A spring balancer pulls on the shoulder of a robot arm through an eye, and this pin anchors that eye to a cast iron plate. The plate has a boss 84 mm across and 47 mm thick. It may be bored to suit and can be reached from behind before the plate is mounted. From the boss face outward, the eye lies between 10 and 60 mm; it has a greased bronze bush of 40 mm bore and a 1.5 mm thrust washer on each side. The eye rocks as the arm moves and pulls across the pin with up to 19 kN. Grinding dust surrounds it. Yearly need: 80, two per robot.

The pin is a short cantilever loaded at 35 mm from the boss. I turn it from quenched and tempered 42CrMo4, harden the journal by induction and grind it to 39.94 mm for the bush.

A foot of 66 mm sits 8 mm deep in the boss and leaves a 9 mm rim round it. An M20 screw from behind draws it down, in a thread 23 mm deep. The load tips the foot with 19 kN × 43 mm = 820 N m, which lifts its edge with about 30 MPa; the screw presses it with about 50, so it stays seated.

The thread reaches into the journal, so the section at the shoulder is 40 mm less a 20 mm hole. There 19 kN × 26.7 mm bends it with 86 MPa.

The shoulder stands 8.3 mm above the boss and the journal ends at 61.7. That leaves the eye and its washers 0.4 mm of end play under a washer held by an M12 screw.

The model, in CadQuery:

```python
"""Lower pin."""

import math
import cadquery as cq

PITCH = {12: 1.75, 20: 2.5}
TAP_DRILL = {12: 10.2, 20: 17.5}

RUN = 0.06
AXLE_FIT = 0.01
CHEEK_OUT = 318
ANCHOR_BOSS = 47
LOWER_PIN_SEAT = (66, 8)  # diameter and depth
CAN_X = 400
EYE_WIDTH = 50
BALANCER_PIN_D = 40
THRUST_WASHER = (BALANCER_PIN_D + 0.3, 60, 1.5)
EYE_ROOM = EYE_WIDTH / 2 + THRUST_WASHER[2] + 0.2

d, seat = LOWER_PIN_SEAT
foot = -seat
shoulder = CAN_X - (CHEEK_OUT + ANCHOR_BOSS) - EYE_ROOM
end = shoulder + 2 * EYE_ROOM
edge = 1


def drill_depth(d, depth):
    """How deep the drill's full diameter goes in a blind hole."""
    return depth + 3 * PITCH[d]


def spin(corners):
    """Revolves a half section of corners (radius, level) about the Z axis."""
    return cq.Workplane("XZ").polyline(corners).close().revolve(360, (0, 0), (0, 1))


def tap(level, d, depth, way):
    """A blind tapped hole from a level, going up (way 1) or down (way -1)."""
    r, core, deep = d / 2, TAP_DRILL[d] / 2, drill_depth(d, depth)
    tip = deep + core / math.tan(math.radians(59))
    return spin([
        (0, level),
        (r, level),
        (r, level + way * depth),
        (core, level + way * depth),
        (core, level + way * deep),
        (0, level + way * tip),
    ])


foot_r = (d - AXLE_FIT) / 2
pin_r = (BALANCER_PIN_D - RUN) / 2

# The turned steps, with every outer corner chamfered
piece = spin([
    (0, foot),
    (foot_r - edge, foot),
    (foot_r, foot + edge),
    (foot_r, shoulder - edge),
    (foot_r - edge, shoulder),
    (pin_r, shoulder),
    (pin_r, end - edge),
    (pin_r - edge, end),
    (0, end),
])

result = piece.cut(tap(end, 12, 22, -1)).cut(tap(foot, 20, 23, 1))
```
